This front plate carries a switch drive's shafts and position switches. Places are right/up from the main shaft, depths from the plate's back.

- Bushes: 20 mm at 0/0; 12 mm for crank at 35/29 and spring anchor at 35/-83. The spring forces these two apart, 550 N here.
- Pillar spigots, 8.47 mm: -20 and 62.5, at 86 and -76.
- Upright plates at -33.3 and 76: M5 screws at 93 and -83, 14 mm forward. The left has 8.3 x 3 mm locating slots at 75 and -65.
- Screw heads, 10.5 mm, pass through at ±20, moving from -18 to 6 with 2.5 mm overrun.
- In front: roller switches 28 mm out at 0° and ±90°; lock switch -11/-56; detent 46 mm out at -30°; M4 posts -15/-43.5, -25/72, -25/-62; wires 12 mm at -11/63, their tie saddles, M3, at 11/69, 65/33, 65/-35 and 39/-57.
- Faceplate: M4 above at -29, 30 mm forward; below at -12, 14 mm forward.

Casing inside: 102 up, 92 down. Air 50 °C; 1,500 a year.

Everything here hangs on how well the holes line up, so one flat plate holds them all. It is laser-cut from 2.66 mm S235, folded and zinced. The bush seats and pillar holes are reamed, since a cut edge is too rough to line up shafts.

The spring's two bushes sit in the same plate, which takes their 550 N as a pull within itself. On a 12 mm seat that is 550 / (12 x 2.66) = 17 MPa.

Two tenons, 8 mm wide, enter the left upright and locate the plate before any screw is tight. Four side tabs, 18 mm wide, fold forward and hold pressed-in M5 nuts, because the sheet is too thin for a good M5 thread.

Two slots, 12 x 40 mm, let the moving screw heads through: 24 of stroke, 5 of overrun and 10.5 of head need 39.5 mm.

Two more tabs, above and below, take the faceplate's M4 screws. The upper one has an arm that reaches its screw at -29.

CAD program (CadQuery, mm):

```python
"""Switch plate. The main shaft is at x = 281, y = -5; z runs forward from the plate's back."""

from math import cos, radians, sin
import cadquery as cq


def polar(r, angle, about=(0, 0), aside=0):
    a = radians(angle)
    return about[0] + r * cos(a) - aside * sin(a), about[1] + r * sin(a) + aside * cos(a)


PLATE = 2.66
SKIN = 1.21
SLIP = 0.3
LOOSE = 0.5
DECKS = [240, 108]  # the switch's two contact decks, from the wall; this plate serves the first
STROKE = 24
TAIL_SCREW_U = -18
TAIL_SCREW_V = 20
HEAD_SLOT = 12  # for the heads of those screws
DECK_RIGHT = 245
OVERRUN = 2.5
CASE_V = 98.5
EAR_X = 256
EAR_V = 67
FACE_TOP_SCREW = dict(x=252, h=274)
BAY_LEFT, BAY_RIGHT, BAY_V = DECK_RIGHT + PLATE, 357, CASE_V - SKIN
TAB_WIDTH, TAB_LENGTH, TAB_HOLE, RELIEF = 18, 22, 14, 3
TAB_ARM = dict(width=10, past=4, corner=2)
SIDE_TAB_V, CASE_TAB_X = 88, [269, 336]
TENON = dict(v=70, width=8, length=2.5, corner=1)  # they locate the plate in the left upright
PILLARS = [(x, v) for x in (261, 343.5) for v in (-81, 81)]
PILLAR_SPIGOT = dict(d=8.5, play=0.03, long=PLATE + 3, short=2.2)  # they line the plates up, in holes reamed with the bushes' seats
SHAFT_X = 281
SHAFT_V = -5
SHAFT = (SHAFT_X, SHAFT_V)
SHAFT_D = 16
JOURNAL = 8
CLOSE_IN = 0.05  # a bush's bore loses 0.04 of this as it is pressed in
MAIN_BUSH = dict(bore=SHAFT_D + CLOSE_IN, seat=20, flange=24, height=1.5)
SMALL_BUSH = dict(bore=JOURNAL + CLOSE_IN, seat=12, flange=16, height=2.5)
MECH_OUT = 27
MECH_INSET = 23
MECHS = [DECKS[0] - MECH_INSET, DECKS[1] + MECH_INSET]
CRANK = dict(u=35, v=-29)
CRANK_ARM = 56
STRUT = 56
ANCHOR = (CRANK["u"], CRANK["v"] + CRANK_ARM + STRUT)
SWITCH_PLATE_H = MECHS[0] + MECH_OUT
CAM_LOBE = 21.2
SWITCH_HOLES = [(-2, 13.1), (20.2, 2.8)]
PLUNGER_OUT = 3.5
PLUNGER_TRAVEL = 1.6
ROLLER_OUT = 6.8
DETENT_WAY = -30
DETENT_BLOCK_R = 46
DETENT_SCREW = 8.9
LOCK_TAB_V = -36
LOCK_TAB = dict(thick=6, width=38)
POST_AT = (266, -48.5)
LOCK_SWITCH_X = 270
HEEL_V = LOCK_TAB_V - LOCK_TAB["width"] / 2 - 4
GROMMET_HOLE, WIRE_WAY = 12, dict(x=270, v=58)  # for the wires through the plate
BAY_SADDLES = [(292, 64, 90), (346, 28, 0), (346, -40, 0), (320, -62, 90)]  # (x, v, turn) on the switch plate
CLINCH_NUT = dict(d=8.7, height=2, shank=6.4, depth=0.9)
SIDES = (1, -1)


def flange(place, out, width, length, t):
    """A right-angle bend with an inside radius of t; place is the middle of its sharp outside edge."""
    c = cos(radians(45))
    return (
        cq.Workplane(cq.Plane(origin=(*place, 0), xDir=(*out, 0), normal=(out[1], -out[0], 0)))
        .moveTo(-2 * t, 0)
        .threePointArc((-2 * t + 2 * t * c, 2 * t - 2 * t * c), (0, 2 * t))
        .lineTo(0, length)
        .lineTo(-t, length)
        .lineTo(-t, 2 * t)
        .threePointArc((-2 * t + t * c, 2 * t - t * c), (-2 * t, t))
        .close()
        .extrude(width / 2, both=True)
    )


def tab_relief(place, out):
    """The room for a tab's bend, with a round-ended slot at each side of it."""
    return (
        cq.Workplane(cq.Plane(origin=(*place, 0), xDir=(*out, 0), normal=(0, 0, 1)))
        .rect(4 * PLATE, TAB_WIDTH + 2 * RELIEF)
        .extrude(PLATE)
        .rarray(1, TAB_WIDTH + RELIEF, 1, 2)
        .slot2D(4 * PLATE + 2 * LOOSE + RELIEF, RELIEF)
        .extrude(PLATE)
    )


def in_mechanism(u, v):
    """Where a place of the crank's mechanism, whose v runs down from the main shaft, lies on the plate."""
    return SHAFT_X + u, SHAFT_V - v


SIDE_TABS = [((x, s * SIDE_TAB_V), (way, 0)) for x, way in ((BAY_LEFT, -1), (BAY_RIGHT, 1)) for s in SIDES]
CASE_TABS = [((CASE_TAB_X[0], s * BAY_V), (0, s)) for s in SIDES]
SWITCHES = {
    "lock switch": ((LOCK_SWITCH_X, HEEL_V - PLUNGER_OUT + PLUNGER_TRAVEL), -90, -1),
    "limit I": (polar(CAM_LOBE + ROLLER_OUT, 90, SHAFT), 90, 1),
    "limit 0": (polar(CAM_LOBE + ROLLER_OUT, 0, SHAFT), 0, -1),
    "limit II": (polar(CAM_LOBE + ROLLER_OUT, -90, SHAFT), -90, -1),
}
SWITCH_SCREWS = [polar(y, way, place, -side * x) for place, way, side in SWITCHES.values() for x, y in SWITCH_HOLES]
DETENT_SCREWS = [polar(DETENT_BLOCK_R, DETENT_WAY, SHAFT, s * DETENT_SCREW) for s in SIDES]

holes = [
    (MAIN_BUSH["seat"], [SHAFT]),
    (SMALL_BUSH["seat"], [in_mechanism(CRANK["u"], CRANK["v"]), in_mechanism(*ANCHOR)]),
    (PILLAR_SPIGOT["d"], PILLARS),
    (GROMMET_HOLE, [(WIRE_WAY["x"], WIRE_WAY["v"])]),
    (3, SWITCH_SCREWS + [(x, v) for x, v, _ in BAY_SADDLES]),
    (4, [POST_AT, *DETENT_SCREWS, *[(EAR_X, s * EAR_V) for s in SIDES]]),
]

tenons = (
    cq.Workplane("XY")
    .pushPoints([(BAY_LEFT, s * TENON["v"]) for s in SIDES])
    .rect(2 * TENON["length"], TENON["width"])
    .extrude(PLATE)
    .edges("|Z")
    .fillet(TENON["corner"])
)

part = (
    cq.Workplane("XY")
    .moveTo((BAY_LEFT + BAY_RIGHT) / 2, 0)
    .rect(BAY_RIGHT - BAY_LEFT - 2 * SLIP, 2 * SIDE_TAB_V + TAB_WIDTH)
    .extrude(PLATE)
    .union(tenons)
    .pushPoints([(SHAFT_X + TAIL_SCREW_U + STROKE / 2, SHAFT_V + s * TAIL_SCREW_V) for s in SIDES])
    .slot2D(STROKE + 2 * (OVERRUN - LOOSE) + HEAD_SLOT, HEAD_SLOT)
    .cutBlind(PLATE)
)
for d, places in holes:
    part = part.pushPoints(places).circle(d / 2).cutBlind(PLATE)

tabs = SIDE_TABS + CASE_TABS
for place, out in tabs:
    part = part.cut(tab_relief(place, out))
for place, out in tabs:
    tab = flange(place, out, TAB_WIDTH, TAB_LENGTH, PLATE)
    if out[1] <= 0:
        bore = (
            cq.Workplane(cq.Plane(origin=(*place, TAB_HOLE), xDir=(0, 0, 1), normal=(-out[0], -out[1], 0)))
            .circle((CLINCH_NUT["shank"] if out[0] else 4) / 2)
            .extrude(PLATE)
        )
        tab = tab.cut(bore)
    part = part.union(tab)

# the upper tab reaches over to the faceplate's screw
x, z = FACE_TOP_SCREW["x"], FACE_TOP_SCREW["h"] - SWITCH_PLATE_H
right = CASE_TAB_X[0] + TAB_WIDTH / 2
arm = (
    cq.Workplane("XZ", origin=(0, BAY_V, 0))
    .moveTo((x - TAB_ARM["past"] + right) / 2, z)
    .rect(right - x + TAB_ARM["past"], TAB_ARM["width"])
    .extrude(PLATE)
    .edges("|Y")
    .fillet(TAB_ARM["corner"])
    .moveTo(CASE_TAB_X[0], (TAB_LENGTH + z) / 2)
    .rect(TAB_WIDTH, z - TAB_LENGTH)
    .extrude(PLATE)
    .moveTo(x, z)
    .circle(4 / 2)
    .cutBlind(PLATE)
)

result = part.union(arm)
```
